This is the back half of a robot's upper body cover, white, wiped daily and knocked now and then; 50 are needed each year. It meets a front half of the same outline at the plane through the robot's vertical axis, and with the waist at height 0 it goes from behind onto a 267.2 mm round spigot 10 mm high, follows a 274 mm body and closes to a 128 mm neck, centred inside by a ring of 121.4 mm and ending 304 mm up. Two M5 fixings with rubber pads sit 5.5 mm under the surface, 150 mm up and 14 mm behind the seam. At the middle of the back a 40 mm stop button must stick out 167 mm up, and a reset button 18 mm across must be reachable by finger 123 mm up, about 7 mm below the surface.

A cover 274 mm wide and about 300 mm tall, at 50 a year, suits thermoforming: a cheap male tool and no mould. I use white ABS, which needs no paint and shrugs off knocks. Over the half round, 274 mm of sheet stretches to 430 mm and thins, so 3 mm walls take sheet about 5 mm thick (3 x 430 / 274 = 4.7 mm). As the front half has the same outline, one tool forms both.

The seam lies at the widest plane, so the half lifts off its tool without an undercut. With 3 mm walls the bore is 268 mm at the waist, 0.4 mm clear of the spigot all round, and 122 mm at the neck, 0.3 mm clear of the ring. Those two fits locate the shell, so two screws are enough; their 6.6 mm holes give M5 screws room for forming scatter.

The shoulder starts with an 80 mm radius, which the sheet follows easily. A 44 mm hole lets the shell pass over the stop button's head. The reset's hole is 28 mm: wide enough for a fingertip, while the button stays recessed.

The part in CadQuery (millimetres):

```python
"""Rear torso. z counts from the floor: the waist, height 0 in the brief, is at z = 785. The robot's back faces -y, which the code calls front."""

import math
import cadquery as cq

CLEAR = {3: 3.4, 4: 4.5, 5: 5.5, 6: 6.6, 8: 9, 10: 11}  # clearance holes
WALL, SEAM = 3, 0.25
WAIST_R = 137
BOLT_Y = 14
TORSO_BOLT_Z = 935
BAND_TOP = 785
DOME_Z, DOME_R, DOME_KNEE = 1000, 80, 45  # the shoulder's first arc: start, radius, sweep
NECK_R, NECK_LOW, NECK_TOP = 64, 1086, 1115
COLLAR_Z = 1089
STOP_HOLE = 44
RESET_HOLE = 28
STOP_Z = 952
RESET_DROP = 44
SIDES = (-1, 1)


def sin(angle):
    return math.sin(math.radians(angle))


def cos(angle):
    return math.cos(math.radians(angle))


def seat(origin, out):
    """A place whose z points out of the face that a part sits on."""
    return cq.Plane(origin=origin, xDir=(0, 0, 1), normal=out)


def keep_front(body, low, high):
    """Trims the part being built to one shell's height and to its side of the seam."""
    front = cq.Workplane("XY", origin=(0, -SEAM, low)).box(600, 400, high - low, centered=(True, False, False))
    return body.intersect(front.translate((0, -400, 0)))


TORSO_BOLTS = [seat((x, -BOLT_Y, TORSO_BOLT_Z), (x, -BOLT_Y, 0)) for x in [s * math.sqrt(WAIST_R**2 - BOLT_Y**2) for s in SIDES]]

REAR_TORSO_OPENINGS = [(STOP_Z, STOP_HOLE), (STOP_Z - RESET_DROP, RESET_HOLE)]


def torso_form(depth):
    """Trunk, shoulders and neck as a solid, depth under the surface; it runs on past both ends."""
    low, high = BAND_TOP - 15, NECK_TOP + 15
    knee = cq.Vector(WAIST_R - DOME_R + DOME_R * cos(DOME_KNEE), DOME_Z + DOME_R * sin(DOME_KNEE))
    inward = cq.Vector(-cos(DOME_KNEE), -sin(DOME_KNEE))
    chord = cq.Vector(NECK_R, NECK_LOW) - knee
    crown = chord.Length**2 / (2 * chord.dot(inward))
    centre = knee + inward * crown

    # the fillet between crown and neck
    neck, fillet = NECK_R - depth, 2 + depth
    reach = crown - depth + fillet
    fillet_x = neck + fillet
    fillet_z = centre.y + math.sqrt(reach**2 - (fillet_x - centre.x) ** 2)
    crown_end = centre + (cq.Vector(fillet_x, fillet_z) - centre) * ((crown - depth) / reach)
    dome_end = knee + inward * depth

    return (
        cq.Workplane("XZ")
        .moveTo(0, low)
        .lineTo(WAIST_R - depth, low)
        .lineTo(WAIST_R - depth, DOME_Z)
        .tangentArcPoint((dome_end.x, dome_end.y), relative=False)
        .tangentArcPoint((crown_end.x, crown_end.y), relative=False)
        .tangentArcPoint((neck, fillet_z), relative=False)
        .lineTo(neck, high)
        .lineTo(0, high)
        .close()
        .revolve(360, (0, 0, 0), (0, 1, 0))
    )


def torso_half():
    half = keep_front(torso_form(0), BAND_TOP + SEAM, COLLAR_Z).cut(torso_form(WALL))
    for place in TORSO_BOLTS:
        half = half.cut(cq.Workplane(place).workplane(offset=WALL).circle(CLEAR[6] / 2).extrude(-3 * WALL))
    return half


torso = torso_half()
for z, d in REAR_TORSO_OPENINGS:
    torso = torso.cut(cq.Workplane("XZ").center(0, z).circle(d / 2).extrude(300))

result = torso
```
